In a small robot's gearbox, this compound gear takes the drive from an idler to the output gear. It turns on a fixed 2 mm steel pin.

Heights are along the pin from the case joint. Both mating gears turn on one axis, 11.75 mm from the pin. All teeth are module 0.5, 20°.

- Driven by: 17 teeth, shift +0.5, z = 0.9 to 5.2.
- Drives: 35 teeth, shift -0.5, z = 5.3 to 7.4.
- Free length on the pin: z = 3.2 to 7.4, between another gear and a boss.
- Peak force, wheel jammed: 4.8 N at the input teeth, 10.6 N at the output teeth.
- About 720 rpm, greased, with plain-bore play that can open the centres by 0.28 mm.
- Quantity: 3,000 a year.

The centre distance settles the tooth counts. At module 0.5, 11.75 mm needs 47 teeth per pair, so this gear has 30 and 12. The 12-tooth rim is shifted by +0.5, which thickens its roots, and the 30-tooth rim by -0.5 to keep the centres.

The output teeth carry the most. Under 10.6 N at the tip, over 2 mm of shared face, a root reaches about 56 MPa. I take acetal for its strength and low friction on steel, and give that rim 2.4 mm of width against 1.6 mm for the larger one.

Teeth 2.5 modules deep, longer than standard, keep the meshes engaged when the play opens. The bore is 2.1 mm, and the gear is 4 mm long, which leaves 0.1 mm at each end. Moulded in one piece, both rims and the bore form in the same mould half, so they stay concentric.

The part in build123d (millimetres):

```python
"""Second gear."""

import math
from build123d import *

PIN_BORE = 2.1
MODULE = 0.5
PRESSURE_ANGLE = math.radians(20)
BACKLASH = 0.07
PINION_ADDENDUM, WHEEL_ADDENDUM, TOOTH_DEPTH = {9: 0.85, 12: 0.95, 17: 0.95}, 1.3, 2.5  # in modules
SECOND_WHEEL, SECOND_PINION = (30, -0.5, 3.3, 4.9), (12, 0.5, 4.9, 7.3)


def polar(r, angle):
    return r * math.cos(angle), r * math.sin(angle)


def half_tooth(teeth, shift, r):
    """Half the angle that an involute tooth spans at radius r."""
    pitch_r = MODULE * teeth / 2
    pressure = math.acos(min(pitch_r * math.cos(PRESSURE_ANGLE) / r, 1))
    thickness = MODULE * (math.pi / 2 + 2 * shift * math.tan(PRESSURE_ANGLE)) - BACKLASH / 2
    return thickness / (2 * pitch_r) + math.tan(PRESSURE_ANGLE) - PRESSURE_ANGLE - math.tan(pressure) + pressure


def spur_rim(teeth, shift, low, high):
    """A toothed rim from low to high, with a tooth on +x. The wheels' teeth are long, to stay in mesh when the bearings' play opens."""
    pitch_r = MODULE * teeth / 2
    tip_r = pitch_r + MODULE * (shift + PINION_ADDENDUM.get(teeth, WHEEL_ADDENDUM))
    root_r = tip_r - MODULE * TOOTH_DEPTH
    foot_r = max(root_r, pitch_r * math.cos(PRESSURE_ANGLE))
    flank = [(r, half_tooth(teeth, shift, r)) for r in (foot_r, (foot_r + tip_r) / 2, tip_r)]
    edges, step, foot = [], 2 * math.pi / teeth, flank[0][1]
    for k in range(teeth):
        rising, falling = ([polar(r, k * step + way * half) for r, half in flank] for way in (-1, 1))
        edges += [Edge.make_three_point_arc(*rising), Edge.make_three_point_arc(rising[2], polar(tip_r, k * step), falling[2]), Edge.make_three_point_arc(*falling[::-1])]
        gap = [polar(root_r, k * step + a) for a in (foot, step / 2, step - foot)]
        edges.append(Edge.make_three_point_arc(*gap))
        if foot_r > root_r:
            edges += [Edge.make_line(falling[0], gap[0]), Edge.make_line(gap[2], polar(foot_r, (k + 1) * step - foot))]
    return Solid.extrude(Face(Wire(edges)).moved(Location((0, 0, low))), (0, 0, high - low))


with BuildPart() as gear:
    add(spur_rim(*SECOND_WHEEL))
    add(spur_rim(*SECOND_PINION))
    Hole(PIN_BORE / 2)
    chamfer(gear.faces().sort_by(Axis.Z)[0].inner_wires()[0].edges(), 0.3)

result = gear.part
```
